A snow blower's rubber track is driven by this toothed wheel, 400 a year, at 120 rpm and up to 72 N m, and must run at 1.17 m/s. The track has drive holes at 53 mm pitch, 14 mm wide and at least 37 mm long, its cords lie 6 mm outside its inner face, and its two rows of guide horns leave 16 mm between them. The wheel is welded on a hub with a 46 mm register, and five M8 motor bolts lie behind it on a 55 mm radius, evenly spaced, which must be driven with the wheel in place.

Speed fixes the size: 1.17 m/s at 120 rpm needs a cord radius of 93 mm, and eleven teeth at 53 mm pitch give just that. The track's inner face then lies at 87 mm. I cut the tooth gaps to 86.7, and the tips reach 102.

A 10 mm plate leaves 2 mm on each side in the drive holes and 3 mm to each row of horns. Peak pull is 72 / 0.093 = 774 N, which is little for teeth this broad, so S235 will do, and the laser cuts the whole outline at once. The gaps open outward and have 7 mm corners, so the track's bars can leave freely and ice has no sharp corner to hold.

Five windows, one for each motor bolt, let a socket through. The middle is cut 46.2 mm for the hub.

The model, in build123d:

```python
"""Sprocket."""

import math
from build123d import *

SPROCKET_TEETH = 11
SPROCKET_R = 102
SPROCKET_ROOT = 87
SPROCKET_T = 10
SPROCKET_PHASE = 97
HUB_D = 50
WINDOWS = 5
WINDOW_ANGLE = -22
CUT = Mode.SUBTRACT


def contour(corners, inset=0, closed=True):
    """Straights and arcs through corners (x, y) or (x, y, radius), moved to the left by inset."""
    points, spots = [Vector(*c[:2]) for c in corners], []
    ways = [(b - a).normalized() for a, b in zip(points, points[1:] + points[:1])]
    for k, (point, corner) in enumerate(zip(points, corners)):
        come = ways[k - 1] if closed or k else ways[0]
        go = ways[k] if closed or k < len(points) - 1 else come
        half = math.atan2(come.cross(go).Z, come.dot(go)) / 2
        left, hand = Vector(0, 0, 1).cross(come + go).normalized(), math.copysign(1, half)
        point += left * (inset / math.cos(half))
        if len(corner) > 2:
            radius = corner[2] - inset * hand
            reach = radius * math.tan(abs(half))
            spots.append((point - come * reach, point + left * (hand * radius * (1 / math.cos(half) - 1)), point + go * reach))
        else:
            spots.append((point,))
    edges = []
    for k, spot in enumerate(spots):
        if len(spot) == 3:
            edges.append(Edge.make_three_point_arc(*spot))
        if closed or k < len(spots) - 1:
            edges.append(Edge.make_line(spot[-1], spots[(k + 1) % len(spots)][0]))
    return edges


def outline(corners, inset=0):
    """The face inside the corners, shrunk by inset."""
    area = sum(a[0] * b[1] - b[0] * a[1] for a, b in zip(corners, corners[1:] + corners[:1]))
    return Face(Wire(contour(corners if area > 0 else corners[::-1], inset)))


floor = SPROCKET_ROOT - 0.3
with BuildPart() as sprocket:
    with BuildSketch():
        Circle(SPROCKET_R)
        with PolarLocations(0, SPROCKET_TEETH, start_angle=180 / SPROCKET_TEETH):
            add(outline([(floor, -11.5, 7), (SPROCKET_R + 2, -19), (SPROCKET_R + 2, 19), (floor, 11.5, 7)]), mode=CUT)
        with PolarLocations(0, WINDOWS, start_angle=WINDOW_ANGLE - SPROCKET_PHASE):
            add(outline([(35, -10, 7), (61, -31, 6), (73, 0, 50), (61, 31, 6), (35, 10, 7)]), mode=CUT)
        Circle(HUB_D / 2 - 1.9, mode=CUT)
    extrude(amount=SPROCKET_T)

result = sprocket.part
```
